At the back of a crawler's lifting platform two side rails end free. This piece ties them together, carries the end of a sheet hood and houses a camera that looks backward.

Datum: the platform's rear pivot axis, in the middle plane. The rails' inner faces are 45 mm to each side; they run from 10.5 mm below the axis to 14.5 mm above, and end 54 mm behind it. On the axis turn arm bosses of 15 mm radius. The hood's flat underside is 29 mm above, 49 mm wide, with flanks that fall away at 33°. It stops 33 mm behind the axis, with two holes for M3 26 mm behind and ±17.5 mm across. The camera is a sealed cylinder 15.9 mm thick and 24 mm long, 1 mm above the axis, with its lead leaving forward.

The load is light: a 100 N knock on the hood. Wet. 150 a year.

The rails need a stiff tie more than a strong one, so I fill the space between them with one block of 6061-T6, milled and anodised. It starts 18 mm behind the axis, 3 mm clear of the arm bosses, and is 33 mm long.

At rail height it is 90 mm wide and touches both rails. Two M4 threads in each side, 11 mm apart in height, keep a rail from turning about one screw. The top narrows to 47 mm, inside the hood's flat, and rises to its underside, with two M3 threads for it. Behind the hood's edge this upper part is cut away.

A 16 mm bore runs right through for the camera. It leaves 0.05 mm a side for the sealant that beds it, and the lead goes out at the front. Below the rails the block is 60 mm wide, and its lower rear edge has a 16 mm radius.

The part in CadQuery (millimetres):

```python
"""Rear block. y runs backward and z up; the platform's rear pivot axis lies at y = 154, z = 0."""

import cadquery as cq

PITCH = {3: 0.5, 4: 0.7}
RAIL_X = 45
BLOCK_RAIL_SCREWS = [(196, 7.5), (196, -3.5)]
HOOD_END = 187
BLOCK_FRONT = 172
BLOCK_REAR = 205
TOP_ROOF = 30.5
HOOD_T, HOOD_SCREWS, REAR_CAMERA_Z = 1.5, [(17.5, 180), (-17.5, 180)], 1


def tapped(face, points, d, depth):
    """Blind tapped holes; the tap drill goes two pitches further."""
    drill = round(d - PITCH[d] + 0.001, 1)
    thread = face.pushPoints(points).circle(d / 2).extrude(-depth)
    return thread.union(face.pushPoints(points).circle(drill / 2).extrude(-(depth + 2 * PITCH[d])))


half = [(30, -23), (30, -9), (RAIL_X, -9), (RAIL_X, 12), (23.5, 12), (23.5, TOP_ROOF - HOOD_T)]

block = (
    cq.Workplane("XZ", origin=(0, BLOCK_REAR, 0))
    .polyline(half + [(-x, z) for x, z in reversed(half)])
    .close()
    .extrude(BLOCK_REAR - BLOCK_FRONT)
)

# inner corners, then the outer ones
block = (
    block.edges("|Y")
    .edges(cq.selectors.BoxSelector((-31, BLOCK_FRONT, -10), (31, BLOCK_REAR, 13)))
    .fillet(5.5)
)
block = block.edges("|Y and (<X or >X or >Z)").fillet(1)
block = block.edges("|Y and <Z").fillet(2)

rear_block_side = (
    cq.Workplane("YZ")
    .moveTo(BLOCK_FRONT, -23)
    .lineTo(BLOCK_REAR - 16, -23)
    .tangentArcPoint((BLOCK_REAR, -23 + 16), relative=False)
    .lineTo(BLOCK_REAR, TOP_ROOF)
    .lineTo(BLOCK_FRONT, TOP_ROOF)
    .close()
    .extrude(50, both=True)
)
block = block.intersect(rear_block_side)

# step behind the hood
block = block.cut(
    cq.Workplane("XY", origin=(-50, HOOD_END, 12))
    .box(100, BLOCK_REAR - HOOD_END, 28, centered=False)
)

# camera bore with a lead-in chamfer
block = (
    block.copyWorkplane(cq.Workplane("ZX", origin=(0, BLOCK_REAR, REAR_CAMERA_Z)))
    .pushPoints([(0, 0)])
    .cskHole(16, 16 + 2 * 0.4, 90)
)

hood_holes = tapped(cq.Workplane("XY", origin=(0, 0, TOP_ROOF - HOOD_T)), HOOD_SCREWS, 3, 5.5)
rail_holes = tapped(cq.Workplane("YZ", origin=(RAIL_X, 0, 0)), BLOCK_RAIL_SCREWS, 4, 9.5)
block = block.cut(hood_holes).cut(rail_holes).cut(rail_holes.mirror("YZ"))

result = block
```
